We need the edge that runs round the robot's base plate, in two equal halves meeting on the axle line: 300 a year. Datum is the floor under the axle's middle.

- Plate: 70 to 76 mm high, half width 252.9 mm at the axle, sides closing by 3° toward each end, ends at 246.9 mm, corner radius 95 mm.
- Rubber safety edge, bonded outside: 55 to 85 mm high, with a 6 mm lead gland 100 mm off centre, 80 mm high.
- Acrylic band outside, above that: M4 screws on both sides, 20 mm from the axle line at height 148 and 60 mm at height 110.
- A bar across the front lands beside the wheels at height 160.
- Lidar: 150 mm ahead of the axle, looks out over the end at height 122, through a 14 mm lens, and uses only the half turn ahead of it.
- Tyres: 85 mm fore and aft, 170 mm high, to be guarded from kicks.

Two people lift the 45 kg robot by it. Floors are mopped.

One strip has to back the bumper, hold the band, guard the tyres and stay out of the lidar's view. I cut it from 3 mm mild steel by laser, profile and holes together, and roll the two corners to about 95 mm inside. It is welded to the plate and then coated with it against mop water. The coat doesn't reach into the 0.1 mm seam between the stitches, so that is closed with sealant afterwards.

The strip starts at 55 mm, level with the safety edge. Round the end it stops at 100 mm, 15 mm under the lidar's lens. Within 80 mm of the axle it rises to 160 mm, which guards the wheel, takes the band's screws and gives the front bar its seat. The steps have 8 mm radii.

In 3 mm of steel an M4 thread has four turns, enough for an acrylic cover. The gland gets a 6.5 mm hole. Each end stops 0.1 mm short of the axle line, for the weld. The lower edge is broken by 0.3 mm, because hands lift there.

CAD program (build123d, mm):

```python
"""Base rim. Stitch welded round the base plate: it carries the bumper, backs the band, guards the wheels, and is the edge to lift the robot by."""

import math
from build123d import *

sin = lambda degrees: math.sin(math.radians(degrees))
cos = lambda degrees: math.cos(math.radians(degrees))
tan = lambda degrees: math.tan(math.radians(degrees))
SIDES = (1, -1)  # the robot's left, then its right
BOND = 0.1  # glue line
EDGE_BREAK = 0.3  # chamfer along the rim's lower edge, where the robot is lifted
DRAFT = 3  # degrees by which the sides close toward each end
HEM_HALF, HEM_R = 263, 105
HEM_DEPTH = 257  # from the axle to the front and to the back of the hem, the lower edge of the robot's body, from which the insets count
BAND_IN = 4
BAND_T = 3
BAND_SCREWS = [(20, 148), (60, 110)]
BUMPER_Z = 55
BUMPER_LEAD = (100, 80)
BUMPER_GLAND = 6
BASE_RIM_IN, BASE_RIM_T, BASE_RIM_TOP, WHEEL_GUARD = BAND_IN + BAND_T + BOND / 2, 3, 100, (80, 160)  # steel behind bumper and band, raised beside the wheels


def hem_corners(inset, setback=0):
    half, depth = HEM_HALF - inset, HEM_DEPTH - inset - setback
    return [(half, 0), (half - depth * tan(DRAFT), -depth), (depth * tan(DRAFT) - half, -depth), (-half, 0)]


def bent(points, thickness, radius=None):
    """The section of a bent strip along its middle line; the inside radius is one thickness, unless given."""
    with BuildSketch() as section:
        with BuildLine():
            FilletPolyline(*points, radius=(radius or thickness) + thickness / 2)
        trace(line_width=thickness)
    return section.sketch


def at(x, y, z, way=(0, 0, 1), along=None):
    """A place whose z points along way, and whose x along along."""
    return Location(Plane((x, y, z), x_dir=along or ((0, way[0], 0) if way[0] else (1, 0, 0)), z_dir=way))


def half_hoop(inset, thickness, end, setback=0):
    """The section of a strip round the front half of the base, by its outer face; it ends so far short of the middle, and its front is set back so far."""
    corners = hem_corners(inset + thickness / 2, setback)
    return bent([(corners[0][0] - end * tan(DRAFT), -end), *corners[1:3], (corners[3][0] + end * tan(DRAFT), -end)], thickness, HEM_R - inset - thickness)


BAND_SEATS = [at(s * (HEM_HALF - BAND_IN - y * tan(DRAFT)), -y, z, (s * cos(DRAFT), -sin(DRAFT), 0), (0, 0, 1)) for s in SIDES for y, z in BAND_SCREWS]
BUMPER_OUTLET = at(BUMPER_LEAD[0], BASE_RIM_IN - BOND - HEM_DEPTH, BUMPER_LEAD[1], (0, 1, 0))


def rolled_rim():
    """The rim with its edges as cut."""
    length, top = WHEEL_GUARD
    with BuildPart() as rim:
        extrude(Plane.XY.offset(BUMPER_Z) * half_hoop(BASE_RIM_IN, BASE_RIM_T, BOND), top - BUMPER_Z, dir=(0, 0, 1))
        with BuildSketch(Plane.YZ) as above:
            Polygon((-HEM_DEPTH, BASE_RIM_TOP), (-length, BASE_RIM_TOP), (-length, top), (0, top), (0, top + 10), (-HEM_DEPTH, top + 10), align=None)
            fillet([v for v in above.vertices() if abs(v.X + length) < 1], 8)
        extrude(amount=HEM_HALF, both=True, mode=Mode.SUBTRACT)
        with Locations(BAND_SEATS):
            Cylinder(4 / 2, 6 * BAND_T, mode=Mode.SUBTRACT)  # M4
        with Locations(BUMPER_OUTLET):
            Cylinder(BUMPER_GLAND / 2 + 0.25, 4 * BASE_RIM_T, mode=Mode.SUBTRACT)
    return rim.part


with BuildPart() as rim:
    add(rolled_rim())
    chamfer([edge for edge in rim.edges().group_by(Axis.Z)[0] if edge.length > 2 * BASE_RIM_T], EDGE_BREAK)

result = rim.part
```
